This hatch closes the electronics bay between the wings of a model plane and is opened by hand at every outing. Datum: centre plane, y aft from the nose, z up from the ground line, in mm.

- In front, a fixed bar spans y 218.4 to 233.6, with its underside at z 92.
- At the sides, the wing frames stand at x ±38 at y 236, closing to ±31.7 at y 403. Aft of y 370.7 and above z 92.5 they are cut back to ±37.3. Their top peaks near z 112.7.
- An 8 mm spar crosses at y 288, its top at z 108.
- Behind, a wall at y 403.4 holds three magnets, 6 across, at x 0 and ±20, z 89.5. The deck beyond is at z 101.
- A finger pull, 3 thick with a foot 12 long and 9 deep, goes in at y 388.5.
- Cables reach z 95 near y 337.
- Two thumb screws lock the wings. Their heads, 10 across, are centred at y 316, z 99.5, and fill x ±24.8 to ±32.8.
- Under the frames, the fuselage's side walls end at z 88.5. Aft of y 378 their inner faces stand at x ±31.2, closing to ±30.2 at y 403. Ahead of y 242 they stand at about x ±36.5, and under the bar the walls rise to z 92.

Suction in flight is up to 7 N. Yearly need: 5,000.

Opening it should take one finger and no latch. A tongue in front, 48 wide and 4.3 thick, reaches about 7.5 under the bar. Three magnets, 6 x 3, in the rear face meet those in the wall. Lifting the pull tilts the hatch, and it then slides out backward.

It is a foam moulding shaped as an arch, because the spar, the thumb screws and the cables need the room below. As far as y 371 its top follows the wing frames, so there is no step at the side joints. A panel in the middle, 48 wide, is sunk by 1, and at y 371 the top steps up from it by about 1.7 to the deck's level. Over the spar about 3.7 of foam is left, and the underside comes down just to the spar's top at z 108. Aft of y 371 it widens to ±37 and runs level with the deck. Its side edges there stay at z 95.5 while the frames' tops fall from about z 100.4 to 93.6, so these joints do have a step: the hatch's edge lies 4.9 below the frames at first and 1.9 above them at the rear.

The pull's slot is 10 deep, which gives its glue joint enough area. The magnets pull aft while suction pulls up, so at the rear they hold partly by friction. That hold must be tested at full speed.

CAD program (CadQuery, mm):

```python
"""Centre hatch."""

import math
import cadquery as cq

TAPER = 0.038
SADDLE_Y, SADDLE_Z = (233.8, 403.3), 88.5
MAGNET_D, MAGNET_T = 6, 3
CENTRE_MAGNETS = [(x, 403.4, 89.5) for x in (20, 0, -20)]
WING_LE, WING_TE, TE_THICK = 236, 402, 3
WING_BASE, DIHEDRAL = (50, 89.5), 1.2  # a point of the flat underside
WING_ROWS = [(44, WING_LE, 22.5, 0), (160, WING_LE, 20.8, 0), (265, WING_LE, 19.2, 0), (296, 238, 18.6, 0), (360, 248.5, 17, 0), (416, 262, 15, 0), (452, 275, 13.5, 0)]
WING_FOIL = (-5, [0, 0.012, 0.042, 0.095, 0.177, 0.3, 0.455, 0.63, 0.795, 0.925, 0.993, 0.98, 0.87, 0.665, 0.37, 0])
ROOT_X = 38
ROOT_WIDTH = 18.5
SPAR_AT = (288, 104)
SPAR_D = 8
CENTRE_HATCH_UNDERSIDE = [(226, 87.5), (226, 91.8), (234.2, 91.8), (234.2, 120), (SADDLE_Y[1] - 0.2, 120), (SADDLE_Y[1] - 0.2, 83.5), (396, 83.5), (390, 88.3), (382, 88.3), (372, 92.5), (367, 96.2), (340, 101.2), (314, 105.6),
                          (SPAR_AT[0] + 5, SPAR_AT[1] + SPAR_D / 2), (SPAR_AT[0] - 5, SPAR_AT[1] + SPAR_D / 2), (264, 106.2), (251, 102.8), (243, 97), (243, 87.5)]
HATCH_STEP_Y, HATCH_STEP_Z, HATCH_STEP_HALF = 371, 92.5, 37
HATCH_FENCE_AT, HATCH_FENCE_ROWS = (30.8, 0, 104), [(247, 0.8, 1.5), (260, 2.2, 8.2), (285, 2.6, 12.2), (315, 2.6, 13), (338, 2.6, 12.6), (346, 1, 3)]  # station, half width, height
HATCH_MARK = (6, 0.4)
CENTRE_MARK = (16.5, 268)
PULLS, PULL_FOOT, PULL_T = [(205, 96.3), (388.5, 100.6)], (6, 9), 3  # the foot: half length, depth


def block(x0, x1, y0, y1, z0, z1):
    return cq.Workplane("XY").box(x1 - x0, y1 - y0, z1 - z0, centered=False).translate((x0, y0, z0))


def side_prism(points, half):
    """A side view's outline, drawn from -half to half along x."""
    return cq.Workplane("YZ", origin=(-half, 0, 0)).polyline(points).close().extrude(2 * half)


def both_sides(points):
    """A half outline and its mirror image about u = 0."""
    return [*points, *((-u, v) for u, v in points[::-1] if u)]


def faired(rows, at):
    """The row at a station, on curves that pass through the given rows and never overshoot them."""
    k = min(max(sum(r[0] <= at for r in rows) - 1, 0), len(rows) - 2)
    rate = lambda i: [(v - u) / (rows[i + 1][0] - rows[i][0]) for u, v in zip(rows[i], rows[i + 1])]
    slope = lambda i: [2 * p * q / (p + q) if p * q > 0 else 0 for p, q in zip(rate(max(i - 1, 0)), rate(min(i, len(rows) - 2)))]
    h = rows[k + 1][0] - rows[k][0]
    t = (at - rows[k][0]) / h
    return [(1 + 2 * t) * (1 - t) ** 2 * a + t * (1 - t) ** 2 * h * p + t * t * (3 - 2 * t) * b + t * t * (t - 1) * h * q for a, b, p, q in zip(rows[k], rows[k + 1], slope(k), slope(k + 1))]


def steps(start, end, count):
    return [start + (end - start) * k / (count - 1) for k in range(count)]


def ridge(rows, place=(0, 0, 0), count=9):
    """A rounded ridge along y that stands on z = 0, through rows of station, half width and height."""
    wires = []
    for y, half, high in (faired(rows, at) for at in steps(rows[0][0], rows[-1][0], count)):
        right, left = cq.Vector(half, y, 0), cq.Vector(-half, y, 0)
        arch = cq.Edge.makeBezier([right, cq.Vector(0.8 * half, y, high * 4 / 3), cq.Vector(-0.8 * half, y, high * 4 / 3), left])
        wires.append(cq.Wire.assembleEdges([arch, cq.Edge.makeLine(left, right)]))
    return cq.Workplane(obj=cq.Solid.makeLoft(wires)).translate(place)


def foil_points(table, lead, trail, thick, inset=0.0):
    first, heights = table
    roots = [(first + k) / 10 for k in range(len(heights))]
    line = [cq.Vector(lead + (trail - lead) * u * u, h * thick + (TE_THICK * u ** 6 if u > 0 else 0)) for u, h in zip(roots, heights)]
    ways = [(line[min(k + 1, len(line) - 1)] - line[max(k - 1, 0)]).normalized() for k in range(len(line))]
    ways[0] = cq.Vector(-1, 0)
    return [(p.x + inset * w.y, p.y - inset * w.x) for p, w in zip(line, ways)]


def wing_base(x):
    return WING_BASE[1] + math.tan(math.radians(DIHEDRAL)) * (x - WING_BASE[0])


def root_skin(half, inset):
    """The wing's root section drawn along x, from its under side round the nose to its blunt trailing edge."""
    _, lead, thick, _ = faired(WING_ROWS, ROOT_X + ROOT_WIDTH)
    base = wing_base(ROOT_X + ROOT_WIDTH)
    spots = [cq.Vector(y, base + z) for y, z in foil_points(WING_FOIL, lead, WING_TE, thick, inset)]
    spots[-1] = cq.Vector(WING_TE - inset, spots[-1].y)
    ends = [cq.Vector(-0.1 * (WING_TE - lead), 0), (spots[-1] * 3 - spots[-2] * 4 + spots[-3]) * 0.5]
    return (
        cq.Workplane("YZ", origin=(-half, 0, 0))
        .spline(spots, tangents=ends, parameters=list(range(len(spots))), scale=False)
        .lineTo(WING_TE - inset, spots[0].y)
        .close()
        .extrude(2 * half)
    )


def root_x(y, out=0.0):
    """The root frames follow the fuselage's taper."""
    return ROOT_X + out - TAPER * (y - WING_LE)


def pull_slot(y, z):
    half, deep = PULL_FOOT
    return block(-PULL_T / 2 - 0.05, PULL_T / 2 + 0.05, y - half - 0.1, y + half + 0.1, z - deep - 0.6, z + 5)  # with room for the gate's vestige


def hatch_marks(foot, x, y):
    return cq.Workplane("XY", origin=(0, 0, foot)).pushPoints([(x, y), (-x, y)]).circle(HATCH_MARK[0] / 2).extrude(120 - foot)


end = SADDLE_Y[1] - 0.2
plan = both_sides([(root_x(220, -0.3), 220), (root_x(410, -0.3), 410)])

# the rear end rises to the fuselage's deck
step = (
    cq.Workplane("XZ", origin=(0, HATCH_STEP_Y, 0))
    .spline(both_sides([(HATCH_STEP_HALF, HATCH_STEP_Z + 3), (34.5, 98.8), (29, 100.2), (15, 100.8), (0, 101)]))
    .lineTo(-HATCH_STEP_HALF, HATCH_STEP_Z)
    .lineTo(HATCH_STEP_HALF, HATCH_STEP_Z)
    .close()
    .extrude(HATCH_STEP_Y - end)
)

hatch = (
    root_skin(45, -0.9)
    .union(side_prism([(226, 80), (226, 91.8), (238, 91.8), (242, 94), (end, 92), (end, 80)], 44))
    .intersect(side_prism(CENTRE_HATCH_UNDERSIDE, 50))
    .intersect(cq.Workplane("XY", origin=(0, 0, 70)).polyline(plan).close().extrude(60))
)

for side in (
    block(24, 50, 220, 252, 80, SADDLE_Z + 1),  # leaves the tongue
    block(24, 50, 220, 237, 80, 91.9),
    block(28, 50, HATCH_STEP_Y, 410, 80, SADDLE_Z + 0.3),  # clears the fuselage's walls
):
    hatch = hatch.cut(side).cut(side.mirror("YZ"))

panel = block(-24, 24, 247, HATCH_STEP_Y + 5, 97.5, 125).edges("|Z").fillet(5)
hatch = hatch.cut(panel.cut(root_skin(46, 0.1)))  # sunk panel
hatch = hatch.cut(hatch_marks(105, *CENTRE_MARK).cut(root_skin(46, 0.1 + HATCH_MARK[1])))
hatch = hatch.union(step)

fence = ridge(HATCH_FENCE_ROWS, HATCH_FENCE_AT, 12).cut(root_skin(47, 1.5))
hatch = hatch.union(fence).union(fence.mirror("YZ"))

magnets = (
    cq.Workplane("XZ", origin=(0, CENTRE_MAGNETS[0][1] + 1, 0))
    .pushPoints([(x, z) for x, _, z in CENTRE_MAGNETS])
    .circle((MAGNET_D + 0.1) / 2)
    .extrude(MAGNET_T + 1.2)
)
hatch = hatch.cut(magnets).cut(pull_slot(*PULLS[1]))

result = hatch
```
